A thumb presses this key to start a pipetting stroke, hundreds of times a day and often in gloves. It works a small switch with a 3.5 mm round stem, whose end stands 8 mm above its circuit board and moves 0.3 mm at 3.5 N. The key comes out through a window in the grip's face, 23 x 11 mm with 4.5 mm corners, centred on the stem; the face's surface lies about 17 mm above the board. The switch's body is 3.5 mm high and must stay clear of the key over the whole stroke. The surface is wiped with 70% ethanol. One goes on each instrument, 300 a year.

With 0.3 mm of stroke, a key that rubs or tilts would feel dead. It is therefore 22 x 10 mm, 0.5 mm clear of the window all round, and the window's edge limits tilting when the thumb lands at one end.

A 3.7 mm hole, 2.5 mm deep, goes over the stem and is glued. The key's underside then lies 5.5 mm above the board, 2 mm clear of the switch's body.

The body is about 12 mm high over its upper half, so it stands about 0.5 mm proud of the face, and it rises by about 1 mm towards its lower edge. The top is a smooth curve that wipes clean.

I print it in PA12 powder and paint it black. A mould would cost more than 300 such small keys a year can repay.

The model, in CadQuery:

```python
"""Run key. Z = 0 is its underside, 5.5 mm above the circuit board, with the stem's axis at X = Y = 0; +Y points up the face."""

import cadquery as cq

KEYS = {"Eject": (-13, 17, 15, 4), "Run": (7, 22, 10, 4.5), "Select": (31, 11, 11, 5.4)}  # place along the face, width, height, radius

name = "Run"
side = [(-6, 13.5), (0, 12), (6, 12)]

_, w, h, r = KEYS[name]

top = (
    cq.Workplane("YZ")
    .moveTo(*side[0])
    .spline(side[1:], includeCurrent=True)
    .lineTo(side[-1][0], 20)
    .lineTo(side[0][0], 20)
    .close()
    .extrude(w, both=True)
)
hole = cq.Workplane("XY").circle(3.7 / 2).extrude(2.5)

result = (
    cq.Workplane("XY")
    .box(w, h, 16, centered=(True, True, False))
    .edges("|Z")
    .fillet(r)
    .cut(top)
    .cut(hole)
)
```
